Holds two gearmotors and a battery cell down in the tub of a small robot car. Origin: on the axle line at the car's middle, x rearward, z from the tub's underside; mm.

- Gearboxes: inner faces y ±18.5, z 2.75 to 25.25, x -26.3 to 11.3. Each stands on rails at x -11 and 6, with ribs outside it.
- On each gearbox: a peg Ø4, 2 long, inward at x -11, z 14; a lug 5.4 high, 3 thick, at x 11 to 17, y ±27.9, z 14.
- Cell: Ø18.6, axis z 11.8, x -49 to 19; leave 1.4 above it for padding.
- Tub's bosses: Ø4.8, top z 7.5, for 2.2 mm screws, at (-30.5, ±13.2) and (15.6, ±21).
- A cell saddle at x 0, 1.1 thick, ends at y ±13.6, top z 10.3, and can take side load.
- The lid's underside, z 26.4, needs support beside a knob at (-17.6, 0).
- Loads: 0.067 N·m from each motor; 30 N inward as a wheel is pushed on.
- 5,000 a year.

One bridge can do all of this, because both gearboxes flank the cell. It is moulded in ABS and draws straight up and down, without slides.

The 1.6 mm deck passes over the cell with its top at 24.1 mm, which leaves the 1.4 mm for padding. A 1.7 mm cheek hangs down beside each gearbox with 0.05 mm of play at its root, which the draft opens to 0.25 mm near its foot. A slot in it drops over the peg, and a fork behind it drops over the lug. Both have flared mouths, so the clamp finds its place from above. Motor torque then lifts against the slot with 0.067 N·m / 17 mm = 3.9 N at most.

The wheel's push goes from the cheek through a web to the saddle's end: 30 N on 1.1 × 5.7 mm is 4.8 MPa.

The screws sit in deep sinks that reach down to the bosses, so short screws do. Skirts 1.5 mm long go over the bosses and centre the clamp. Two posts on the deck, 11 mm either side of the knob, carry the lid.

The model, in build123d:

```python
"""Motor clamp. A bridge over the cell, with its deck's top on z = 0, 24.1 above the tub's underside; x = 0 lies 33 ahead of the axle line.
Each gearbox lies between a cheek and the tub's ribs,
held down on its rails by a slot over its peg and a fork over its lug"""

from math import radians, tan
from build123d import *

DOWN = (Align.CENTER, Align.CENTER, Align.MAX)
SIDES = (-1, 1)  # left, right
DRAFT = 0.6  # of moulded walls that state no other
SLOPE = tan(radians(DRAFT))
PCB = 1.6
HEIGHT = 28
SEAT = HEIGHT - PCB  # the lid's underside
BOSS_D = 4.8
BOSS_H = 7.5
SCREW_HOLE = 2.7
LEAD_IN = 0.3
AXLE_X, AXLE_H = 33, HEIGHT / 2
TT_T = 18.8
TT_PEG_X = 11
TT_PEG_D = 4
TT_LUG_W, TT_LUG_T = 5.4, 3
MOTOR_Y = 18.5  # the gearbox's inner face
CLAMP_H, CLAMP_T, CLAMP_FRONT, CLAMP_PLAY = 24.1, 1.6, -1.5, 0.05  # the deck's top, its thickness and its front edge
CHEEK_T, CHEEK_FRONT, CHEEK_FOOT = 1.7, 7.5, 4  # the walls against the gearboxes: their root, front end and lower edge
FORK_X, FORK_W, FORK_FOOT = 46, 7.6, 10.5  # astride each gearbox's lug
CLAMP_SCREWS = [(x, s * y) for x, y in ((2.5, 13.2), (48.6, 21)) for s in SIDES]
SINK_D, SINK_WALL, SKIRT = 4.9, 1.15, 1.5  # the screws lie in deep sinks, whose skirts go over the bosses
SADDLE_W = 27.2
KNOB_AT = (15.4, 0)
LID_RESTS, REST_D = [(KNOB_AT[0], s * 11) for s in SIDES], 2.4  # posts on the motor clamp carry the lid beside the knob


def post(d, height):
    """A drafted round post on z = 0; d holds at its top."""
    return Solid.make_cone(d / 2 + height * SLOPE, d / 2, height)


def sink_bore():
    """The room for a clamp screw and its driver, down from the deck's top."""
    depth = CLAMP_H - BOSS_H - CLAMP_T
    with BuildPart() as bore:
        add(Rot(180, 0, 0) * post(SINK_D, depth))
        Cone(SINK_D / 2, SINK_D / 2 + 2 * LEAD_IN, 2 * LEAD_IN, align=DOWN)
        Cylinder(SCREW_HOLE / 2, depth + CLAMP_T, align=DOWN)
    return bore.part


face, lug_y, axle = MOTOR_Y - CLAMP_PLAY, MOTOR_Y + TT_T / 2, AXLE_H - CLAMP_H
(front_x, front_y), (rear_x, rear_y) = CLAMP_SCREWS[1::2]
back, foot, tip = FORK_X + CHEEK_T / 2, CHEEK_FOOT - CLAMP_H, FORK_FOOT - CLAMP_H
with BuildPart() as clamp:
    with BuildSketch():
        Polygon((CLAMP_FRONT, 0), (rear_x + 2, 0), (rear_x + 2, rear_y), (FORK_X, rear_y), (FORK_X, face), (CLAMP_FRONT, face), align=None)
        mirror(about=Plane.XZ)
    extrude(amount=-CLAMP_T, taper=DRAFT)
    # Cheek, and the web from it to the saddle under the axle
    with BuildSketch():
        Polygon((CHEEK_FRONT, face - CHEEK_T), (back, face - CHEEK_T), (back, face), (CHEEK_FRONT, face), align=None)
        with Locations((AXLE_X, SADDLE_W / 2)):
            Rectangle(CHEEK_T, face - SADDLE_W / 2, align=(Align.CENTER, Align.MIN))
    extrude(amount=foot, taper=DRAFT)
    chamfer([edge for edge in clamp.edges().group_by(Axis.Z)[0].filter_by(Axis.X) if not SADDLE_W / 2 + 1 < edge.center().Y < face - 1], 2 * LEAD_IN)
    with BuildSketch(Plane.XZ.offset(-face)):
        r = TT_PEG_D / 2 + CLAMP_PLAY
        with Locations((AXLE_X - TT_PEG_X, axle)):
            Circle(r)
            Polygon((-r, 0), (-r - 0.1, -r), (-r - 1.2, foot - axle), (r + 1.2, foot - axle), (r + 0.1, -r), (r, 0), align=None)
    extrude(amount=CHEEK_T + 0.5, mode=Mode.SUBTRACT)
    # Fork, and the web from the cheek to the front sink
    with BuildSketch():
        with Locations((FORK_X, face - 1)):
            Rectangle(CHEEK_T, lug_y + FORK_W / 2 - face + 1, align=(Align.CENTER, Align.MIN))
        Polygon((front_x + 1, front_y - 0.2), (CHEEK_FRONT + 2.4, face - 1.2), (CHEEK_FRONT + 0.9, face - 0.1), (front_x, front_y + 1.2), align=None)
    extrude(amount=tip, taper=DRAFT)
    with BuildSketch(Plane.YZ.offset(FORK_X)):
        w, top = TT_LUG_T / 2 + 0.2, axle + TT_LUG_W / 2 + CLAMP_PLAY
        with Locations((lug_y, 0)):
            Polygon((-w, top), (-w - 0.1, tip + 1.5), (-w - 0.7, tip), (w + 0.7, tip), (w + 0.1, tip + 1.5), (w, top), align=None)
    extrude(amount=CHEEK_T, both=True, mode=Mode.SUBTRACT)
    mirror(about=Plane.XZ)
    with Locations(CLAMP_SCREWS):
        add(Rot(180, 0, 0) * post(SINK_D + 2 * SINK_WALL, CLAMP_H - BOSS_H + SKIRT))
        add(sink_bore(), mode=Mode.SUBTRACT)
        with Locations((0, 0, BOSS_H - CLAMP_H)):
            Cone(BOSS_D / 2 + 0.1 + LEAD_IN, BOSS_D / 2 + 0.1, SKIRT, align=DOWN, mode=Mode.SUBTRACT)
    with Locations(LID_RESTS):
        add(post(REST_D, SEAT - CLAMP_H))

result = clamp.part
```
